Three of these hold a fan module together, 300,000 a year, by clamping a stack of spacer, thin shield, plastic fan and steel bracket. From the spacer's outer face, the passage is 3.6 mm wide to 10.1 mm, 3.2 mm through the 0.15 mm shield, which the screw must centre, and at least 3.4 mm through the fan; the bracket's M3 tapped wall, 1.5 mm thick, ends at 67.75 mm. Each screw should clamp with about 330 N and carry up to 40 N of a pull on the module's handle; the head may be up to 10 mm across.

A length of 69 mm passes the whole tapped wall and leaves 1.25 mm showing, so all three turns of thread in the sheet are used. It isn't a stock length, and at 300,000 a year cold heading C10C with a rolled thread is the natural way; zinc plating follows.

Low-carbon steel is enough. The thread's core is about 4.5 mm², and 330 N gives 74 MPa. The clamp force is also eight times the 40 N from the pull, so the stack stays closed.

I keep the shank at 2.86 mm to within 1 mm of the thread, as it centres the shield in its 3.2 mm hole. Only the last 8 mm are threaded. The pan head is 5.4 mm across and 2.1 mm high, which covers the spacer's bore, and has a cross recess.

The model, in CadQuery:

```python
"""Tie screw."""

import cadquery as cq

M3 = 3
TIE_L = 69
TIE_HEAD_D = 5.4
TIE_HEAD_H = 2.1
THREAD_L = 8
PITCH = 0.5
SHANK_D = M3 - 0.65 * PITCH
CROSS_L, CROSS_W, CROSS_H = 3, 0.8, 1.4  # the cross recesses taper, and are drawn with straight sides
BODY_D, POINT_L = 2.86, THREAD_L + 2 * PITCH  # the shanks are full-bodied, and centre what they pass through


def cross(length, width):
    """Corners of a driver's cross."""
    arm = [(width / 2, -width / 2), (length / 2, -width / 2), (length / 2, width / 2)]
    return [(x * c - y * s, x * s + y * c) for c, s in ((1, 0), (0, 1), (-1, 0), (0, -1)) for x, y in arm]


def rolled_shank(length):
    """A plain shank from z = 0 down, with M3 rolled on its end."""
    return (
        cq.Workplane("XY")
        .circle(BODY_D / 2)
        .extrude(-(length - POINT_L))
        .faces("<Z")
        .workplane()
        .circle(SHANK_D / 2)
        .extrude(POINT_L - THREAD_L)
        .faces("<Z")
        .workplane()
        .circle(M3 / 2)
        .extrude(THREAD_L)
        .faces("<Z")
        .edges()
        .chamfer(0.3)
    )


def pan_head(d, height):
    return (
        cq.Workplane("XY")
        .circle(d / 2)
        .extrude(height)
        .faces(">Z")
        .edges()
        .fillet(height / 2)
        .faces(">Z")
        .workplane()
        .polyline(cross(CROSS_L, CROSS_W))
        .close()
        .cutBlind(-CROSS_H)
    )


screw = pan_head(TIE_HEAD_D, TIE_HEAD_H).union(rolled_shank(TIE_L))

result = screw
```
